What joins a robot's plastic hand to its metal forearm? That is your part, and guests see it as the wrist.

Work forward from the forearm block's front face. The block is 19 mm thick. It has a 14 mm hole right through on the wrist's axis and takes two M6 x 30 screws from behind, 15 mm above and below it. The hand begins 60 mm ahead, where it is 54 mm wide and 56 high. It is printed nylon, and may be hollow up to 22 mm wide and 105 mm deep. A serving tray is screwed to it at 100 and 150 mm from the block. A thin cable runs alongside, 27 mm from the axis.

With someone leaning on the middle of the tray's front edge, each wrist sees 32 N m of bending at the block and 25 N m where the hand begins. We build 60 a year.

Nylon alone shouldn't carry the tray, so the wrist continues into the hand as a metal core. One piece of 6061 aluminium, turned in two chuckings, makes spigot, wrist and core. Only the visible part is painted, to match the hand: the spigot has just 0.05 mm of play in its hole, and the core is left bare for the glue.

The core is 18 mm in diameter. Where it leaves the wrist, 25 N m gives about 44 MPa, well within the alloy. It is 100 mm long and so reaches 10 mm past the further tray screw; both screws load the hand over metal. The hand is glued along that length.

The visible part is 48 mm in diameter and 60 mm long, slimmer than the hand and 3 mm inside the cable's line. Its broad face also helps at the block: with 32 N m the upper M6 screw pulls only about 0.8 kN. A spigot 8 mm long centres it in the block's hole, and the threads are 14 mm deep.

The model, in CadQuery:

```python
"""Wrist. Its stem is the hand's core. The hand is glued on it, not cast round it.
Origin on the block's front face, on the wrist's axis: z points forward to the hand, y points up."""

import cadquery as cq

LEFT, RIGHT = 1, -1
SIDES = (LEFT, RIGHT)
PITCH = {3: 0.5, 4: 0.7, 5: 0.8, 6: 1, 8: 1.25, 10: 1.5}
WRIST_D, WRIST_L, WRIST_SPIGOT, WRIST_SCREWS, STEM_D, STEM_L = 48, 60, 14, 15, 18, 100


def bore(points, d, deep):
    """Holes up from the z = 0 face, one at each point."""
    return cq.Workplane("XY").pushPoints(points).circle(d / 2).extrude(deep)


def tap(points, d, deep):
    """Blind threads, drilled three pitches deeper."""
    drill = bore(points, round(d - PITCH[d], 1), deep + 3 * PITCH[d])
    return bore(points, d, deep).union(drill)


def lathe(outside):
    """The half section of a round piece, from (diameter, z) corners."""
    section = [(0, outside[0][1]), *[(d / 2, z) for d, z in outside], (0, outside[-1][1])]
    return cq.Workplane("XZ").polyline(section).close()


SPIGOT_L, WRIST_TAP = 8, 14
WRIST_OUT = [(WRIST_SPIGOT - 1.05, -SPIGOT_L), (WRIST_SPIGOT - 0.05, 0.5 - SPIGOT_L), (WRIST_SPIGOT - 0.05, 0), (WRIST_D - 2, 0), (WRIST_D, 1), (WRIST_D, WRIST_L),
             (STEM_D, WRIST_L), (STEM_D, WRIST_L + STEM_L - 1), (STEM_D - 2, WRIST_L + STEM_L)]
WRIST_TAPS = [(0, s * WRIST_SCREWS) for s in SIDES]

result = (
    lathe(WRIST_OUT)
    .revolve(360, (0, 0, 0), (0, 1, 0))
    .cut(tap(WRIST_TAPS, 6, WRIST_TAP))
)
```
